Hold a drone's signal board upright in the nose, 30 mm in front of a flat metal plate. The board is 224 x 68 x 2 mm with ten 3.2 mm holes at x 0, ±54 and ±107, y ±29.5 from its centre. Sockets cover its front, which is potted with resin after assembly. Two sealed modules, 50 x 44 mm, hang 22 mm deep from its back at x ±65, y 4, and must be free to pass. Two 30 mm standoffs, at (-12, -6) and (28, -6), prop the board's middle on the plate.

The plate takes four M4 screws at (±124, ±33), driven from the front. Board and modules weigh about 0.4 kg and see 3 g in a hard landing, besides steady rotor vibration. Make 20,000 a year.

The board needs support all round and free room behind it, so the part is an open frame on four legs, moulded in PA6 with 30 % glass for stiffness under vibration.

The board lies on a ledge 2.5 mm wide. The opening inside it, 219 x 63 mm, lets the modules through. Ten bosses, 10 mm deep with 2.3 mm pilots, take 2.9 mm tapping screws, close enough together to stop the long edges from drumming. They are 6 mm across. At 6.6 mm the upper ones at x ±54 would reach down to y 26.2, only 0.2 mm from the modules' edges at y 26, and the screws' play in the board and the moulding's tolerance can use that up; 6 mm leaves 0.5 mm, and 1.6 to 1.9 mm of wall round the pilots. A rim stands 5 mm up round the board with 0.5 mm of room; it reaches 3 mm above the board's face and dams the resin.

The legs are tubes, not solid posts, which would sink. Each is 14 mm across at the frame and has a 3 mm floor on the plate. The screw's head goes down the tube and bears on that floor, so the screw clamps 3 mm of plastic instead of 30 and loses little tension as the nylon creeps.

The model, in build123d:

```python
"""Signal carrier. In the board's frame: the board lies on z = 0, the legs go down to the front plate."""

from math import radians, tan
from build123d import *

SIDES = (1, -1)  # left, right
CLEAR = {3: 3.4, 4: 4.5, 5: 5.5, 6: 6.6, 8: 8.5}  # clearance holes
PILOT = {2.9: 2.3, 3.5: 2.8, 4.2: 3.3}  # for tapping screws
CROSS_W = 42
CROSS = {"front": (-293, 504), "rear": (246, 588)}  # y, z
PLATE_T = 3
PLATE_Y = CROSS["front"][0] - CROSS_W / 2 - PLATE_T  # front face of the front plate
SIGNAL_AT, SIGNAL_BOARD, SIGNAL_EAR = (0, -347, 476), (224, 68), (124, 33)
SIGNAL_SCREWS = [(x, z) for x in (-107, -54, 0, 54, 107) for z in (-29.5, 29.5)]


def peg(a, b, d, d_end=None):
    """A cylinder from a to b, or a cone if the second diameter is given."""
    a, b = Vector(a), Vector(b)
    if d_end is None:
        return Solid.make_cylinder(d / 2, (b - a).length, Plane(a, z_dir=b - a))
    return Solid.make_cone(d / 2, d_end / 2, (b - a).length, Plane(a, z_dir=b - a))


def boss(a, b, d, draft=1.0):
    """A round boss, d across at a, that narrows toward b."""
    return peg(a, b, d, d - 2 * (Vector(b) - Vector(a)).length * tan(radians(draft)))


def cored(a, b, d):
    """A moulded hole, d across halfway, whose pin narrows from a to b."""
    spread = (Vector(b) - Vector(a)).length * tan(radians(0.6))
    return peg(a, b, d + spread, d - spread)


def outline(points, r=0):
    with BuildSketch() as sketch:
        area = sum(a[0] * b[1] - b[0] * a[1] for a, b in zip(points, [*points[1:], points[0]]))
        Polygon(*(points if area > 0 else points[::-1]), align=None)
        if r:
            fillet(sketch.vertices(), r)
    return sketch.sketch.face()


def oblong(u0, u1, v0, v1, r=0):
    return outline([(u0, v0), (u1, v0), (u1, v1), (u0, v1)], r)


def prism(face, plane, length, draft=0.0):
    """A face on a plane, drawn along the plane's normal (against it if negative); it narrows by the draft."""
    way, start = plane.z_dir * length, plane * face
    if not draft:
        return Solid.extrude(start, way)
    start = start if start.normal_at().dot(way) > 0 else -start
    return Solid.extrude_taper(start, way, draft)


def cut(*shapes):
    add(list(shapes), mode=Mode.SUBTRACT)


def put(*shapes):
    add(list(shapes))


CARRIER_LEG = PLATE_Y - SIGNAL_AT[1]

w, h = (size / 2 + 0.5 for size in SIGNAL_BOARD)
ears = [(sx * SIGNAL_EAR[0], sz * SIGNAL_EAR[1]) for sx in SIDES for sz in SIDES]
with BuildPart() as part:
    put(prism(oblong(-w - 4.5, w + 4.5, -h - 4.5, h + 4.5, 5), Plane.XY, -2.5))
    cut(prism(oblong(-w + 3, w - 3, -h + 3, h - 3, 3), Plane.XY.offset(1), -5))
    put(prism(oblong(-w - 2.2, w + 2.2, -h - 2.2, h + 2.2, 5), Plane.XY, 5, 1).cut(prism(oblong(-w, w, -h, h, 3), Plane.XY, 6, -1)))
    for x, y in SIGNAL_SCREWS:
        put(boss((x, y, 0), (x, y, -10), 6))  # the upper ones at x ±54 clear the modules by 0.5
        cut(cored((x, y, -10), (x, y, 0), PILOT[2.9]))
    for x, y in ears:
        put(peg((x, y, 0), (x, y, -2.5), 21), peg((x, y, -1), (x, y, -CARRIER_LEG), 14, 12.8))
        cut(peg((x, y, -CARRIER_LEG + 3), (x, y, 1), 8.4, 9.6), peg((x, y, -CARRIER_LEG - 1), (x, y, -5), CLEAR[4]))

result = part.part
```
